- Two servo leads plug into a control board inside a prosthetic hand's wrist. This piece closes the opening round them and stops a plug going in the wrong way round.
- Datum: middle of its seating face; x outward, y to the back, z up.
- Opening: 14 x 24.5 mm (y by z), 2 mm deep, 1 mm corner radii. The outside must stay flush.
- Plugs: 2.5 x 7.8 mm (y by z), centred at y 3.03, z -5.5 and 5.5. Each has a key, 0.8 mm in y and 1 mm in z, on its upper end at the back.
- The housing has pilots for countersunk 2.2 mm screws, heads 3.8 mm across, at y -3, z -6 and 6.
- It bears the push and pull of plugging by hand.
- 20 a year.

Keyed openings with square inner corners suit printing better than milling, so the panel is powder-printed in black PA12. It lies face up, with the plug ways upright.

The outline is 13.4 x 23.9 mm, 0.3 mm clear a side, and 2 mm thick to fill the opening's depth. Each plug way is 2.9 x 8.2 mm, which gives 0.2 mm a side. A notch at one corner takes the key, so a reversed plug meets solid nylon. Between the lower way's notch and the upper way 1.8 mm of material remains behind the chamfers.

The two screws stand beside the ways, where there is room for their heads. Their countersinks put the heads 0.2 mm below the surface. Chamfers of 0.3 mm on the ways' outer rims help the plugs in.

The model, in CadQuery:

```python
"""Socket panel. Screwed into the housing's window from outside; it keys the two servo plugs. Origin: the middle of its seating face."""

import cadquery as cq

SEAT_PLAY = 0.2  # a side, where a printed seat takes a bought part
PRINT_PLAY = 0.3  # a side, where one print enters another
CAP_SCREW = (2.2, 8, 3.8, 0.8)  # countersunk
TAPPING_CLEAR = 2.6
CAP_SCREW_SINK = 0.2
COUNTERSINK = (CAP_SCREW[2] - TAPPING_CLEAR) / 2 + CAP_SCREW_SINK
SEAM = 0.3
WALL = 2
WINDOW_Z, WINDOW_H, WINDOW_W = 19, 24.5, 14
BOARD_T = 1.2
BOARD_Y = 5.5
PITCH = 2.54  # of servo plugs
SOCKET_Z = [WINDOW_Z - 5.5, WINDOW_Z + 5.5]
SOCKET_Y = BOARD_Y - BOARD_T - PITCH / 2
PANEL_SCREWS = [(-3, z) for z in (-6, 6)]  # from the window's middle
PLUG_W = 7.8
PLUG_T = 2.5
PLUG_KEY = (1, 0.8)

panel = (
    cq.Workplane("YZ")
    .rect(WINDOW_W - 2 * PRINT_PLAY, WINDOW_H - 2 * PRINT_PLAY)
    .extrude(WALL)
    .edges("|X")
    .fillet(1)
    .faces("|X")
    .edges()
    .chamfer(SEAM)
)

# keyed ways for three-way 2.54 mm servo plugs
sockets = [(SOCKET_Y, z - WINDOW_Z) for z in SOCKET_Z]
keys = [(y + (PLUG_T - PLUG_KEY[1]) / 2, z + (PLUG_W + PLUG_KEY[0]) / 2) for y, z in sockets]
panel = (
    panel.copyWorkplane(cq.Workplane("YZ", origin=(WALL, 0, 0)))
    .pushPoints(sockets)
    .rect(PLUG_T + 2 * SEAT_PLAY, PLUG_W + 2 * SEAT_PLAY)
    .cutBlind(-WALL)
    .pushPoints(keys)
    .rect(PLUG_KEY[1] + 2 * SEAT_PLAY, PLUG_KEY[0] + 2 * SEAT_PLAY)
    .cutBlind(-WALL)
)
rims = panel.faces(">X").val().innerWires()
panel = panel.newObject(rims).edges().chamfer(SEAM)

result = (
    panel.copyWorkplane(cq.Workplane("YZ", origin=(WALL, 0, 0)))
    .pushPoints(PANEL_SCREWS)
    .cskHole(TAPPING_CLEAR, TAPPING_CLEAR + 2 * COUNTERSINK, 90)
)
```
